A drone's motion sensors sit on a small board that must not feel the rotors, which turn at 52 revolutions a second in hover. This part holds the board and rests on four gel dampers. Datum: centre of its underside.

- Dampers: 6 mm diameter, at x ±11, y ±11, bonded; 0.2 N/mm each.
- Board: 26 × 26 × 1.6 mm with 3 mm corner radii, about 3 g with its parts; M2 screw holes at x ±9.5, y −9.5; its plug is on top at y +8.
- Natural frequency on the dampers: at most 36 Hz, or they isolate nothing at 52 Hz.
- Room: 44 × 44 mm, 15 mm high.
- Dry, inside the body; 60 a year.

The weight is the point here. Four dampers make 0.8 N/mm, and to swing below 36 Hz on that, case and board must weigh at least 15.6 g together. The same shape in nylon would come to about 10 g with its board and swing at 45 Hz, too near the rotors.

Milled from 6061 aluminium it weighs about 17 g, and with the board the unit swings at about 31 Hz. The block is 32 × 32 × 11, which covers the dampers fully but for the two M2 holes. These come out over two of the dampers, so the screws must be no longer than M2 × 6, or they press into the gel. Most of the metal is in a 5 mm floor, which also gives the two M2 threads their length. A 28 × 28 pocket leaves 1 mm round the board and 2 mm walls that stand above it. The top stays open for the plug.

On bare metal the board would have only its solder mask between, and a worn spot could short the sensors in flight. So a self-adhesive polyimide film, 27 × 27 × 0.1 mm with 3.5 mm corner radii and two 2.5 mm holes for the screws, is stuck to the pocket's floor before the board goes in. It reaches 0.5 mm past the board all round and weighs 0.1 g. The board's designer is asked to keep the underside free of parts and solder tails, which could pierce the film.

CAD program (CadQuery, mm):

```python
"""Inertial case."""

import cadquery as cq

IMU_CASE = 32
IMU_CASE_H = 11
IMU_FLOOR = 5
IMU_BOARD = (26, 26)
IMU_SCREWS = [(-9.5, -9.5), (9.5, -9.5)]


def block(size, z0, z1, radius):
    return (
        cq.Workplane("XY", origin=(0, 0, z0))
        .rect(*size)
        .extrude(z1 - z0)
        .edges("|Z")
        .fillet(radius)
    )


def grown(size, by):
    return tuple(v + by for v in size)


case = (
    block((IMU_CASE, IMU_CASE), 0, IMU_CASE_H, 4)
    .cut(block(grown(IMU_BOARD, 2), IMU_FLOOR, IMU_CASE_H, 3.5))  # 0.1 mm polyimide film on this floor insulates the board
)
holes = cq.Workplane("XY").pushPoints(IMU_SCREWS).circle(2 / 2).extrude(IMU_FLOOR)

result = case.cut(holes)
```
